Behind a robot's elbow a motor and a junction box need a housing that also carries the user's connections. From the elbow's axis (x right, y forward, z up): the motor, 60 mm square, lies at x −64, z 118, from y 35 to −100, and the box, 80 x 110 x 85, stands at (−5, −222) on a separate floor at z = 68. That floor's edges stand up against this part's inside at x = −98.5, up to z = 84, and at x = 92.5, from 149 to 165; a strap from the casting holds the floor up at (33, −69). The casting has a face at y −24 with M5 at x −26, −3 and 20, z 228, but on the left, below z = 178, it begins only at y = 40; a flat lid closes the back at y = −288.5. Two 16 mm air elbows and a 30 mm socket go on the left, a hose clip on the right, and the arm passes at x 122. Leads enter from the front; 400 a year.

A closed ring of walls will not come off a press brake, so this part has three, left, top and a short right one, and the floor is welded in afterwards. It is 1.5 mm DC01, laser-cut and bent, and powder-coated once welded.

The walls stand at x = −100 and 94. On the left that clears the motor by 5 mm; on the right it leaves 28 mm to the arm for a clipped hose. The left wall runs on to y = 38 as a tongue, to cover the motor's side, and its top is notched for leads. This wall is pierced only for the two air elbows and for the socket with its four screws, since nothing else is fastened through it.

At the open front a flange 96 mm wide folds down from the top and takes the three M5. At the back, five tabs of 24 x 17 mm carry press-in M4 nuts for the lid. They are bent first and the long walls last, since the tabs could not be reached in a closed channel.

The blank is too large to tumble, so its edges are brushed.

The part in CadQuery (millimetres):

```python
"""Hood."""

import cadquery as cq

CLEARANCE = {3: 3.4, 4: 4.5, 5: 5.5, 6: 6.6, 8: 9, 10: 11, 12: 13.5, 16: 17.5}
SHEET, SHEET_R = 1.5, 1.5
CLINCH_HOLE = 5.4
BRIDGE_Y = (-24, 12)
HOOD_X, HOOD_REAR, HOOD_Z = (-100, 94), -290, (68, 243)
HOOD_KNEE = ((53, HOOD_Z[0]), (HOOD_X[1] - SHEET, 149))  # the ends of the floor's slanted side; the right wall starts 2 above the upper one
HOOD_TONGUE, HOOD_NOTCH = 38, (174, 150)
TAB_W = 24
TAB_H = 17
TAB_HOLE = 9  # the lid screws keep clear of the bends
ELBOW_FITTINGS, FITTING_HOLE = ((-259, 197), (-259, 165)), 16.5
USER_SOCKET, USER_SOCKET_HOLES, USER_SOCKET_D = (-250, 112), 32, 30
CONDUIT_D = 14
CONDUIT_CLIP, CONDUIT_CLIP_AT = (CONDUIT_D, 12, 4, 14), (-262, 186)
WAYS = {"+X": cq.Vector(1, 0, 0), "-X": cq.Vector(-1, 0, 0), "+Y": cq.Vector(0, 1, 0),
        "-Y": cq.Vector(0, -1, 0), "+Z": cq.Vector(0, 0, 1), "-Z": cq.Vector(0, 0, -1)}


def flange(body, at, out, up, width, height, t=SHEET, r=SHEET_R):
    """Folds a flange up from a sheet's edge. at: the middle of the outer corner; out: the way off the edge; up: the way it stands."""
    out, up = WAYS[out], WAYS[up]
    plane = cq.Plane(origin=at, xDir=out, normal=out.cross(up))
    relief = cq.Workplane(plane).rect(2 * (r + t + t / 2), 2 * t).extrude(width / 2 + t, both=True)
    leaf = (
        cq.Workplane(plane)
        .moveTo(-r - 2 * t, 0)
        .lineTo(-r - t, 0)
        .tangentArcPoint((0, r + t), relative=False)
        .lineTo(0, height)
        .lineTo(-t, height)
        .lineTo(-t, r + t)
        .tangentArcPoint((-r - t, t), relative=False)
        .lineTo(-r - 2 * t, t)
        .close()
        .extrude(width / 2, both=True)
    )
    return body.cut(relief).union(leaf)


BRIDGE_SCREWS = [(x, HOOD_Z[1] - 15) for x in (-26, -3, 20)]
HOOD_BACK = HOOD_REAR + SHEET  # the lid lies behind this
HOOD_TABS = [(HOOD_X[0], 199, "+X"), (HOOD_X[0], 117, "+X"), (-58, HOOD_Z[1], "-Z"), (40, HOOD_Z[1], "-Z"), (HOOD_X[1], 185, "-X")]
LID_SCREWS = [(x + WAYS[way].x * TAB_HOLE, z + WAYS[way].z * TAB_HOLE) for x, z, way in HOOD_TABS]
CONDUIT_SCREW = (CONDUIT_CLIP_AT[0], CONDUIT_CLIP_AT[1] + CONDUIT_CLIP[3])

(left, right), (low, top), front = HOOD_X, HOOD_Z, BRIDGE_Y[0]
right_low = HOOD_KNEE[1][1] + 2
bend = SHEET_R + SHEET

hood = (
    cq.Workplane("XZ", origin=(0, front, 0))
    .moveTo(right, right_low)
    .lineTo(right, top - bend)
    .tangentArcPoint((right - bend, top), relative=False)
    .lineTo(left + bend, top)
    .tangentArcPoint((left, top - bend), relative=False)
    .lineTo(left, low + 3)
    .lineTo(left + SHEET, low + 3)
    .lineTo(left + SHEET, top - bend)
    .tangentArcPoint((left + bend, top - SHEET), relative=False)
    .lineTo(right - bend, top - SHEET)
    .tangentArcPoint((right - SHEET, top - bend), relative=False)
    .lineTo(right - SHEET, right_low)
    .close()
    .extrude(front - HOOD_BACK)
)

tongue = (
    cq.Workplane("YZ", origin=(left, 0, 0))
    .polyline([(front, low + 3), (HOOD_TONGUE, low + 3), (HOOD_TONGUE, HOOD_NOTCH[1]), (front, HOOD_NOTCH[0])])
    .close()
    .extrude(SHEET)
    .edges(cq.selectors.NearestToPointSelector((left + SHEET / 2, HOOD_TONGUE, low + 3)))
    .fillet(3)
    .edges(cq.selectors.NearestToPointSelector((left + SHEET / 2, HOOD_TONGUE, HOOD_NOTCH[1])))
    .fillet(5)
)
hood = hood.union(tongue)

hood = flange(hood, (-3, front, top), "+Y", "-Z", 96, 22)
for x, z, way in HOOD_TABS:
    hood = flange(hood, (x, HOOD_BACK, z), "-Y", way, TAB_W, TAB_H)

back = cq.Workplane("XZ", origin=(0, HOOD_BACK, 0))
bridge = cq.Workplane("XZ", origin=(0, front, 0))
wall = cq.Workplane("YZ", origin=(left, 0, 0))
right_wall = cq.Workplane("YZ", origin=(right, 0, 0))

hood = (
    hood
    .cut(back.pushPoints(LID_SCREWS).circle(CLINCH_HOLE / 2).extrude(-SHEET))
    .cut(bridge.pushPoints(BRIDGE_SCREWS).circle(CLEARANCE[5] / 2).extrude(SHEET))
    .cut(wall.pushPoints(ELBOW_FITTINGS).circle(FITTING_HOLE / 2).extrude(SHEET))
    .cut(wall.pushPoints([USER_SOCKET]).circle(USER_SOCKET_D / 2).extrude(SHEET))
    .cut(
        wall.pushPoints([USER_SOCKET])
        .rect(USER_SOCKET_HOLES, USER_SOCKET_HOLES, forConstruction=True)
        .vertices()
        .circle(CLEARANCE[3] / 2)
        .extrude(SHEET)
    )
    .cut(right_wall.pushPoints([CONDUIT_SCREW]).circle(CLINCH_HOLE / 2).extrude(-SHEET))
)

result = hood
```
